A pair of these grips a plastic sprue, 4 to 6 mm thick, and holds it against a 60 N pull across the fingers' width. 600 a year.

Origin on the finger's pivot: x away from the sprue, z up, in mm; finger open.

- Pivot: a 5 mm bronze collar. The partner's pivot is 16 away, at x −16.
- Two plates, 12.4 apart, guide the sides.
- Drive: a cone parts two rollers, 6 across and 5 wide, each on a 3 × 12 pin at (−3.5, 15). It turns the finger 11° and presses the roller with about 125 N, or 170 N if there were no friction.
- Opening spring: 4 across, lying between the two fingers at z −9; its end is at x −0.5.
- The tips reach 46 below the pivot and open 18 apart. Each presses with 40 N.
- Warm mould, thousands of grips a day.

Two fingers at 40 N must hold 60 N, which smooth steel on plastic won't do: it takes the equivalent of 0.75 friction. So the jaw has V grooves, 0.8 mm deep at 2 mm pitch, cut along and across. They leave small points with 0.4 mm flats that bite; whether they bite enough needs a trial on real sprues.

I mill it from 42CrMo4, 12 mm wide, so it turns between the plates with 0.4 mm of play. The tip is 2.8 mm thick to get in beside the sprue, and the finger thickens upward. Bending in the jaw is worst about 15 mm above the tip, near 20 MPa.

The tail is a fork with a 5.2 mm slot for the roller, and its pin is a light press fit. A pocket 4.5 mm wide and 4 mm deep in the inner side keeps the spring's end in place.

The model, in build123d:

```python
"""Finger. About its pivot, open; the jaw faces -X."""

from math import acos, degrees
from build123d import *

EDGE = 0.5  # lead-in chamfer of the pivot's bore
LIGHT_PRESS = 0.01  # comes off the hole for the roller's pin
FINGER_W = 12
FINGER_BOSS_R = 4.5
FINGER_PIN_D = 5
FINGER_TIP, FINGER_TIP_T, FINGER_ROOT, FINGER_WAIST = (1, -46), 2.8, -14, (2.5, -17)
TOOTH_PITCH, TOOTH_DEPTH, TOOTH_ROWS = 2, 0.8, 7  # teeth between V grooves along and across the jaw
ROLLER_AT = (-3.5, 15)
ROLLER_D = 6
ROLLER_PIN = 3
FORK_W = 5.2
FORK_FLOOR = 7
ROLLER_PIN_HOLE = ROLLER_PIN - LIGHT_PRESS  # the support plates shut the pin in as well
FINGER_SPRING_Z, FINGER_POCKET_D, FINGER_POCKET_DEPTH = -9, 4.5, 4
XP = (1, 0, 0)
XN = (-1, 0, 0)
YP = (0, 1, 0)
YN = (0, -1, 0)
DOWN = (Align.CENTER, Align.CENTER, Align.MAX)


def on(point, out, across=None):
    """A place on a face, with Z out of it."""
    return Plane(origin=point, z_dir=out, x_dir=across or (YP if out[0] else XP)).location


def front(y):
    return Plane.XZ.offset(-y)


def block(x, y, z, mode=Mode.ADD):
    """A box between pairs of coordinates."""
    with Locations((min(x), min(y), min(z))):
        Box(abs(x[1] - x[0]), abs(y[1] - y[0]), abs(z[1] - z[0]), align=Align.MIN, mode=mode)


def drill(d, depth, out, *points):
    with Locations(*[on(p, out) for p in points]):
        Cylinder(d / 2, depth, align=DOWN, mode=Mode.SUBTRACT)


def lead_in(d, out, *points):
    with Locations(*[on(p, out) for p in points]):
        Cone(d / 2 - EDGE, d / 2 + EDGE, 2 * EDGE, align=DOWN, mode=Mode.SUBTRACT)


def seat(d, depth, out, *points, through=False):
    """An H7 bore with its lead-in, at both ends if it goes through."""
    drill(d, depth, out, *points)
    lead_in(d, out, *points)
    if through:
        lead_in(d, tuple(-v for v in out), *[Vector(p) - Vector(out) * depth for p in points])


def tangent(point, centre, radius, hand):
    """Where a line from a point touches a circle; hand is 1 or -1."""
    reach = Vector(*point) - Vector(*centre)
    touch = Vector(*centre) + reach.normalized().rotate(Axis.Z, hand * degrees(acos(radius / reach.length))) * radius
    return touch.X, touch.Y


def nearest(sketch, *points):
    return [sketch.vertices().sort_by_distance((*p, 0))[0] for p in points]


JAW = (Vector(-FINGER_BOSS_R, FINGER_ROOT) - Vector(*FINGER_TIP)).normalized()
JAW_FACE = Plane(origin=(FINGER_TIP[0], 0, FINGER_TIP[1]), x_dir=(JAW.X, 0, JAW.Y), z_dir=(-JAW.Y, 0, JAW.X))  # X from the tip up the jaw, Z out of it
TOOTH_CROSS = [TOOTH_PITCH * (i + 1) for i in range(TOOTH_ROWS)]
TOOTH_ALONG = [TOOTH_PITCH * i - FINGER_W / 2 for i in range(1, FINGER_W // TOOTH_PITCH)]

r, (tail_x, tail_z), tail_r = FINGER_BOSS_R, ROLLER_AT, ROLLER_D / 2
tip, root = Vector(*FINGER_TIP), Vector(-r, FINGER_ROOT)
inner, outer = tangent((-r, 0), ROLLER_AT, tail_r, -1), tangent((r, r / 2), ROLLER_AT, tail_r, 1)
with BuildPart() as finger:
    with BuildSketch(front(-FINGER_W / 2)) as outline:
        with BuildLine():
            Polyline(inner, (-r, 0), root, tip, tip + Vector(FINGER_TIP_T, 0), FINGER_WAIST, (r, -r), (r, r / 2), outer)
            ThreePointArc(outer, (tail_x, tail_z + tail_r), inner)
        make_face()
        fillet(nearest(outline, FINGER_WAIST, (r, -r), (r, r / 2)), 8)
    extrude(amount=FINGER_W, dir=YP)
    for plane, places, length in ((Plane.XZ.offset(-FINGER_W), TOOTH_CROSS, 2 * FINGER_W), (Plane.YZ.offset(-1), TOOTH_ALONG, TOOTH_CROSS[-1] + 1)):
        with BuildSketch(Plane(JAW_FACE.location * plane.location)):
            with Locations(*[(place, 0) for place in places]):
                RegularPolygon(TOOTH_DEPTH, 4)
        extrude(amount=length, mode=Mode.SUBTRACT)
    seat(FINGER_PIN_D, FINGER_W, YN, (0, -FINGER_W / 2, 0), through=True)
    drill(ROLLER_PIN_HOLE, FINGER_W, YN, (tail_x, -FINGER_W / 2, tail_z))
    block((-3 * r, 3 * r), (-FORK_W / 2, FORK_W / 2), (FORK_FLOOR, tail_z + tail_r), Mode.SUBTRACT)
    drill(FINGER_POCKET_D, FINGER_POCKET_DEPTH, XN, (-r, 0, FINGER_SPRING_Z))

result = finger.part
```
